A driverless cart tows its trailer by a drawbar whose flat eye, 8 mm thick with a 17 mm hole, lies between two level lugs. The lugs are 8 mm thick, 11 mm apart, and have 16.5 mm holes in line. We need the upright pin that couples them, dropped in from above and pulled out by hand, often with gloves on. The drawbar swings 60 degrees to each side about it and snatches with up to 275 N. A spring clip of 3 mm wire must keep the pin in from beneath the lower lug. It works indoors, and 300 are needed a year.

Strength isn't the issue: 275 N over the 19 mm between the lugs' middles bends a 16 mm pin to 275 x 19 / 4 / 402 mm³ = 3 MPa. Wear and handling decide, so I turn it from C45 bar and zinc-plate it.

The shank is 16 mm, with 0.5 mm of play in the lugs. Its head is 28 mm in diameter and 18 mm high, enough to grip with a glove, and rests on the upper lug.

The two lugs and their gap take 27 mm. I put the clip's hole 31 mm below the head, so that the wire clears the lower lug, and drill it 3.5 mm for the 3 mm wire. Below that, the last 10 mm taper from 16 to 8 mm and find the holes when eye and lugs aren't quite in line.

The part in CadQuery (millimetres):

```python
"""Hitch pin."""

import cadquery as cq

PLATE_T = 8
HITCH_PIN_D = 16
LUG_GAP = 11
COTTER_HOLE = 3.5
COTTER_AT = LUG_GAP + 2 * PLATE_T + 4


def make_hitch_pin():
    """z = 0 is the underside of its head; a spring cotter in its cross hole keeps it in."""
    pin = (
        cq.Workplane("XZ")
        .polyline([
            (0, -COTTER_AT - 18),
            (4, -COTTER_AT - 18),
            (HITCH_PIN_D / 2, -COTTER_AT - 8),
            (HITCH_PIN_D / 2, 0),
            (14, 0),
            (14, 17),
            (13, 18),
            (0, 18),
        ])
        .close()
        .revolve(360, (0, 0), (0, 1))
    )
    cotter_hole = (
        cq.Workplane("YZ")
        .center(0, -COTTER_AT)
        .circle(COTTER_HOLE / 2)
        .extrude(HITCH_PIN_D, both=True)
    )
    return pin.cut(cotter_hole)


result = make_hitch_pin()
```
